Fingers can get at a small toothed belt through the open front of its housing. Please close that front.

The belt lies above a flat base plate. Measure from the large pulley's axis and the plate's top. The plate's front edge is 46 mm ahead of the axis. Two M4 threads wait in it, 35 mm ahead: one 72 mm left, one 28 mm right. The housing's legs stand 95 mm left and 45 mm right, and its top has a front lip that ends 30 mm above the plate.

With its belt, the large pulley reaches 35 mm from the axis; its rim starts 6.5 mm above the plate. The small pulley is 58.5 mm to the left and reaches 12 mm from its own axis with the belt. The guard is fitted before the housing goes on. It bears no load but a knock from a hand. One per machine, 60 a year.

A folded angle is all this needs: 1.5 mm DC01, laser cut, bent once and powder coated.

The upright face stands at the plate's front edge, so its inner side is 9.5 mm clear of the belt. It is 29.5 mm high and ends 0.5 mm under the housing's lip. That closes the front from plate to lip but lets the housing drop on freely.

The foot runs 18 mm back and lies on the base plate. It reaches a little way under the large pulley, where the sheet takes 1.5 of the 6.5 mm of room. Two 4.5 mm holes meet the threads given.

The guard is 134 mm long, from 92 left to 42 right. This leaves 3 mm to each of the housing's legs, so it needs no close fit and still keeps fingers out. If it ended at 86 left, the 9 mm gap would let a finger in, and the belt on the small pulley would run only about 40 mm behind it; ISO 13857 asks for 80 mm behind a slot that wide. Behind a 3 mm slot it asks for only 2 mm.

The part in OpenSCAD (millimetres):

```openscad
// Belt guard.

$fn = 96;

SHEET = 1.5;
PLATE = 12;
SWIVEL_FRONT = -46;
BRIDGE_TOP = 57;
BRIDGE_LIP = 15;
GUARD_XS = [-92, 42];  // ends 3 short of each leg, to keep fingers out
GUARD_FOOT = 18;
GUARD_SCREWS = [[-72, -35], [28, -35]];
GUARD_HEIGHT = BRIDGE_TOP - BRIDGE_LIP - PLATE - 0.5;
CLEAR_M4 = 4.5;
eps = 0.01;

function arc(centre, r, from, to, steps = $fn / 4) =
    [for (i = [0 : steps]) let (a = from + (to - from) * i / steps)
        centre + r * [cos(a), sin(a)]];

module holes(d, points, depth) {
    for (p = points)
        translate([p[0], p[1], -eps])
            cylinder(d = d, h = depth + 2 * eps);
}

// A right-angle bend, of inside radius t, between a foot on z = 0 and a flange
// of the given outside height at the front.
module angle_profile(front, foot, height, t) {
    corner = 2 * t;
    centre = [front + corner, corner];
    polygon(concat(
        [[front, height]],
        arc(centre, corner, 180, 270),
        [[front + foot, 0], [front + foot, t]],
        arc(centre, corner - t, 270, 180),
        [[front + t, height]]
    ));
}

difference() {
    translate([GUARD_XS[0], 0, 0])
        rotate([90, 0, 90])
            linear_extrude(GUARD_XS[1] - GUARD_XS[0])
                angle_profile(SWIVEL_FRONT, GUARD_FOOT, GUARD_HEIGHT, SHEET);
    holes(CLEAR_M4, GUARD_SCREWS, SHEET);
}
```
